We need the wall that closes each side of a robot gripper's hollow neck, between two 5 mm steel frame plates that are 60 mm apart and at least 180 mm wide; it carries 700 N of shear from plate to plate, and we build four a year for a wet press shop, with one shape for both sides. Measured down from the neck's upper side wall, which it must meet, a 44 x 96 mm electronics module is held by M4 screws on the centre line at 50 and 136 mm, six 6 mm hoses pass at 15 to 35 mm within 24 mm of the centre line, and two 3 mm leads pass at 147 to 150 mm within 16 mm of it. Behind the module, two cylinder switches centred at 51 and 88 mm, 11 mm either side of the centre line, must be reachable with the module off, and other hoses cross below 240 mm.

The wall joins two steel plates and has no bends, so it is a flat S355 blank, laser cut, welded in and painted. It is 60 mm wide to fill the gap, and 220 mm long, which ends it 20 mm above the crossing hoses.

At 4 mm thick it gives an M4 thread nearly six turns, so the module needs no nuts behind the wall.

Three openings follow the lines. The upper slot, 50 x 34 mm, passes the hoses. The lower one, 40 x 12 mm, passes the leads. Between them a 30 x 58 mm hatch faces the lower switch and the near end of the upper one, and the module covers it. All are symmetrical, so one blank serves both sides.

The upper slot leaves only 5 mm at each edge. There the frame plates carry the shear across 34 mm: 700 / 2 N from each wall makes 700 N per plate, and 700 × 17 / (180 × 5² / 6) = 16 MPa.

The part in CadQuery (millimetres):

```python
"""Spine.

The wall lies flat, with its lower end on y = 0 and the neck's upper side wall at y = 220.
SPINE_Z, NECK_SIDE_Z, IO_Z and the openings' z are heights in the gripper; the brief measures down from NECK_SIDE_Z.
"""

import cadquery as cq

PLATE = 5
DEPTH = 70  # over both frame plates
ROOM = DEPTH - 2 * PLATE
SPINE_T, SPINE_Z, SPINE_HATCH, SPINE_SLOTS = 4, 725, (859, 58, 30), [(921, 34, 50), (796, 12, 40)]  # openings: z, height, width
NECK_SIDE_Z = 945
IO_Z = 852
IO_SCREW = 43
SIDES = (1, -1)

SPINE_HOLES = [(0, IO_Z - SPINE_Z + s * IO_SCREW) for s in SIDES]


def spine():
    """Hoses pass the upper slot and leads the lower. With the module off, the cylinder switches are set through the hatch."""
    wall = cq.Workplane("XY").box(ROOM, NECK_SIDE_Z - SPINE_Z, SPINE_T, centered=(True, False, False))
    for z, high, wide in (SPINE_HATCH, *SPINE_SLOTS):
        opening = (
            cq.Workplane("XY", origin=(0, z - SPINE_Z, 0))
            .rect(wide, high)
            .extrude(SPINE_T)
            .edges("|Z")
            .fillet(3)
        )
        wall = wall.cut(opening)
    return wall.cut(cq.Workplane("XY").pushPoints(SPINE_HOLES).circle(4 / 2).extrude(SPINE_T))


result = spine()
```
